- Carries the planet gears of an impact driver, and drives and guides its hammer. 200,000 a year, in grease.
- Datum: rear end, on the axis.
- Ball bearing 6802 (15 mm bore) from 0 to 5; the spindle enters it blind at assembly.
- Three planets, 6 mm wide, from 7.6 to 13.6, on 3 x 9.8 mm pins 10.8 mm off the axis. A pinion of 8.8 mm diameter reaches in from behind to 13.6.
- A spring of 31.5 mm outside diameter bears at 16, with up to 510 N.
- The hammer, bore 13 mm, slides on the spindle. Two opposed 5.5 mm balls link them, at radius 6.75 and 42.5 at rest. Turning 60 degrees either way on the spindle must move them back 4 mm.
- The anvil's back face lies at 48. Its 8 mm bore, 9 at the mouth, is 4.5 deep and needs centring. It pushes back with 300 N.
- Torque: 2 N m in use, 4.1 if the motor stalls.

Balls rolling under a 510 N spring need a hard surface, and the jerks need a tough core. So I forge the spindle in 16MnCr5, turn and mill it, then case-harden and grind it.

The journal is 14.99 mm, a sliding fit, because it enters the bearing blind. An 11 mm bore lets the pinion in. Three side pockets, 6.2 mm wide, take the planets and leave pillars between them. The 32 mm flange in front doubles as the spring's seat.

The 12.96 mm shaft guides the hammer. Each ball runs in a V-groove whose legs run back 4 mm in 60 degrees, both ways alike. A 6 mm ball cutter makes them, so the 5.5 mm ball has play. About 7.7 mm of core stays between the grooves.

A 7.96 mm pilot centres the anvil. The shoulder behind it takes the push at 300/(π × (6.3² - 4.5²)) = 5 MPa.

The model, in CadQuery:

```python
"""Spindle. Planet carrier, spring seat and cam shaft"""

import math
import cadquery as cq

SPINDLE_X = 65.5
HAMMER_X = 113
MODULE = 0.6
SUN = 12
PLANET = 24
PLANETS = 3
ORBIT = MODULE * (SUN + PLANET) / 2
PIN_D = 3
PIN_HOLE = PIN_D - 0.02
POCKET_D, POCKET_AT, POCKET_FROM, POCKET_WIDTH = 27, 16.9, 7.5, 6.2
CAM_CUTTER = 6
CAM_R = 6.75
CAM_DEPTH = 5
CAM_TURN = 60
CAM_RISE = 4
SPINDLE = [(7.2, 0), (7.495, 0.3), (7.495, 5), (8.75, 5), (8.75, 5.5), (14, 5.5), (14, 14), (16, 14), (16, 16), (6.48, 16), (6.48, 47.7), (6.3, 47.9), (3.98, 47.9), (3.98, 51.8), (3.5, 52.3)]  # it slides into bearing 6802; the anvil bears on the greased shoulder
SPINDLE_BORE = (11, POCKET_FROM + POCKET_WIDTH)


def polar(r, angle, z=0):
    return cq.Vector(r * math.cos(math.radians(angle)), r * math.sin(math.radians(angle)), z)


def turned(profile):
    """A solid of revolution about z."""
    return cq.Workplane("XZ").polyline(profile).close().revolve(360, (0, 0), (0, 1))


def drilled(d, depth, angle=140):
    """A blind hole up from z = 0, with the drill's point."""
    return turned([(0, 0), (d / 2, 0), (d / 2, depth), (0, depth + d / 2 / math.tan(math.radians(angle / 2)))])


def cam_leg(apex, way, hand):
    """The cutter's path along one leg of a V: hand is -1 on the spindle, whose legs run back, and 1 in the hammer. It lies off the ball's own path by the ball's play."""
    z = HAMMER_X - CAM_DEPTH - (SPINDLE_X if hand < 0 else HAMMER_X) + 0.18 * hand
    return cq.Edge.makeThreePointArc(*(polar(CAM_R - 0.15 * hand, apex + way * CAM_TURN * t, z + hand * CAM_RISE * t) for t in (0, 0.5, 1)))


def cam_groove(path):
    start = cq.Plane(origin=path.positionAt(0), normal=path.tangentAt(0))
    return cq.Workplane(start).circle(CAM_CUTTER / 2).sweep(path)


pockets = (
    cq.Workplane("XY", origin=(0, 0, POCKET_FROM))
    .polarArray(POCKET_AT, 0, 360, PLANETS)
    .circle(POCKET_D / 2)
    .extrude(POCKET_WIDTH)
)
pin_holes = (
    cq.Workplane("XY")
    .polarArray(ORBIT, 0, 360, PLANETS)
    .circle(PIN_HOLE / 2)
    .extrude(SPINDLE[-1][1])
)

spindle = (
    turned([(0, 0), *SPINDLE, (0, SPINDLE[-1][1])])
    .cut(drilled(*SPINDLE_BORE))
    .cut(pockets)
    .cut(pin_holes)
)
for apex in (0, 180):
    legs = [cam_leg(apex, way, -1) for way in (1, -1)]
    for point in (legs[0].positionAt(0), legs[0].positionAt(1), legs[1].positionAt(1)):
        spindle = spindle.cut(cq.Workplane("XY", origin=point.toTuple()).sphere(CAM_CUTTER / 2 + 0.03))
    for leg in legs:
        spindle = spindle.cut(cam_groove(leg))

result = spindle
```
